The middle of a pool cleaner's wheel has an open bearing and a bolt head, and needs a cover against grit and knocks. Heights are from the wheel's outer face, on the wheel's axis.

- Bearing bore: 21.9 mm diameter, widening to 22.9 mm at the face. The bearing lies 2.2 mm below.
- Bolt head: 13 mm diameter, reaching 3.5 mm above the face. It stands still while wheel and cover turn at 12 rpm.
- The bolt must come out with the cover in place.
- Two opposite windows in the face, 6.6 mm wide, from 13.8 to 16.3 mm radius; behind each is a ledge 5.4 mm down, with at least 8 mm of free depth below the face.
- It rubs along pool walls; sun and chlorinated water.
- Fitted by hand, without tools.
- 40,000 a year.

Because the bolt has to pass through, the cap is a ring with a 13.6 mm hole. That leaves 0.3 mm round the head, enough to turn freely and too little for coarse grit. At 4 mm high it stands 0.5 mm above the head, so a pool wall rubs on the cap and not on the bolt.

The outside is 38 mm, which covers both windows, and it slopes down to a 1 mm edge that doesn't catch. A short skirt centres the cap in the bearing bore and ends 0.2 mm above the bearing.

Two legs snap through the windows. Each is 6 mm wide and 1.2 mm thick, and its barb has to bend in by about 0.45 mm. Over 5.5 mm of leg that strains the root by 1.5 × 1.2 × 0.45/5.5² = 2.7%, which acetal stands in a single snap. The barb's flat face then sits 0.1 mm under the ledge. The whole cap is one moulding, with side cores for the barbs.

CAD program (CadQuery, mm):

```python
"""Hub cap. It lies on the hub's face at z = 0; its skirt centres it in the bearing bore, and two legs snap through windows in the hub."""

import cadquery as cq

BEARING_D = 22
CAP_R, CAP_HEIGHT, CAP_HOLE = 19, 4, 13.6
CAP_LEG_R, CAP_LEG_WALL, CAP_LEG_WIDTH, CAP_LEG_LENGTH, CAP_BARB = 16.1, 1.2, 6, 5.5, 0.6

r, out, back, catch = BEARING_D / 2 - 0.15, CAP_LEG_R, CAP_LEG_R - CAP_LEG_WALL, -CAP_LEG_LENGTH
leg = (
    cq.Workplane("XZ")
    .polyline([
        (back - 0.1, 0.5), (out, 0.5), (out, catch), (out + CAP_BARB, catch), (out + CAP_BARB, catch - 0.4),
        (out - 0.4, catch - 2.4), (back + 0.05, catch - 2.4),
    ])
    .close()
    .extrude(CAP_LEG_WIDTH / 2, both=True)
)
cap = (
    cq.Workplane("XZ")
    .moveTo(CAP_HOLE / 2, CAP_HEIGHT - 2)
    .lineTo(CAP_HOLE / 2, CAP_HEIGHT - 0.4)
    .lineTo(CAP_HOLE / 2 + 0.4, CAP_HEIGHT)
    .lineTo(8, CAP_HEIGHT)
    .threePointArc((11.5, CAP_HEIGHT - 0.7), (14, CAP_HEIGHT - 2))
    .threePointArc((16.4, 1.3), (CAP_R, 1))
    .lineTo(CAP_R, 0)
    .lineTo(14, 0)
    .lineTo(r + 0.05, 1.7)
    .lineTo(r, -1.6)
    .lineTo(r - 0.4, -2)
    .lineTo(r - 1.3, -2)
    .lineTo(r - 1.5, 1)
    .lineTo(r - 2.5, CAP_HEIGHT - 2)
    .close()
    .revolve(360, (0, 0), (0, 1))
    .union(leg)
    .union(leg.rotate((0, 0, 0), (0, 0, 1), 180))
)

result = cap
```
